A leak alarm in an air-driven acid pump senses liquid between two metal pins. This is the pin.

It passes through a 3.0 mm reamed hole in a plastic plug, 16 mm from the chamber face to the outer face. The last 1.4 mm at the outer face is a counterbore for a 3 x 1 O-ring, which has to seal on the pin. The second pin is 9 mm away, centre to centre, and the two must not touch.

On the chamber side, 1 mm is free before the pin would stand proud of the wall, and a plate that moves toward the wall comes within 1.4 mm of it. Outside, the pin takes a 0.5 mm washer, an M3 nut 2.4 mm high, a 0.8 mm ring terminal and a second such nut. A moving arm comes within 11 mm of the plug there.

Chamber air is at 5 bar and carries acid vapour. The pin must not turn when the terminal is tightened. Yearly need: 2,400.

An ordinary M3 screw would put its thread under the O-ring and leak, so the pin is turned with a plain shank. 316 stainless conducts and resists the vapour better than 304, and it is passivated.

The shank is 3.08 mm in the 3.0 mm hole. This press fit keeps the pin from turning under the nuts. It runs almost the plug's full 16 mm, so the O-ring in the counterbore has a smooth surface to seal on.

The head faces the chamber, where air pressure pushes it onto the plug and the first nut pulls it the same way. It is 1 mm thick, which uses the free depth and no more. At 4.5 mm across it leaves 4.5 mm between the two heads for liquid to bridge.

The M3 stud is 8 mm long. Washer, two nuts and terminal take 0.5 + 2.4 + 0.8 + 2.4 = 6.1 mm, and the end stays 3 mm from the arm.

The part in OpenSCAD (millimetres):

```openscad
// Electrode. One nut draws its head onto the plug, and a second clamps the wire's ring terminal.

$fn = 96;

SPIGOT_L = 3;
PLATE_T = 15;
SPOT_DEPTH = 1;
TIGHT = 0.08;
PIN_HOLE = 3;
PIN_L = 24;
PIN_HEAD_D = 4.5;
PIN_HEAD_H = 1;
PROBE_HEAD_H = 6;
PROBE_L = PLATE_T - SPOT_DEPTH - SPIGOT_L - PIN_HEAD_H;
PIN_SHANK = PROBE_L + PROBE_HEAD_H;

// A body of revolution about z, from [diameter, z] corners.
module turned(points) {
    rotate_extrude()
        polygon([for (p = points) [p[0] / 2, p[1]]]);
}

d = PIN_HOLE + TIGHT;

turned([
    [0, -PIN_HEAD_H],
    [PIN_HEAD_D, -PIN_HEAD_H],
    [PIN_HEAD_D, 0],
    [d, 0],
    [d, PIN_SHANK - 0.3],
    [PIN_HOLE, PIN_SHANK - 0.1],
    [PIN_HOLE, PIN_L - 0.4],
    [PIN_HOLE - 0.8, PIN_L],
    [0, PIN_L]
]);
```
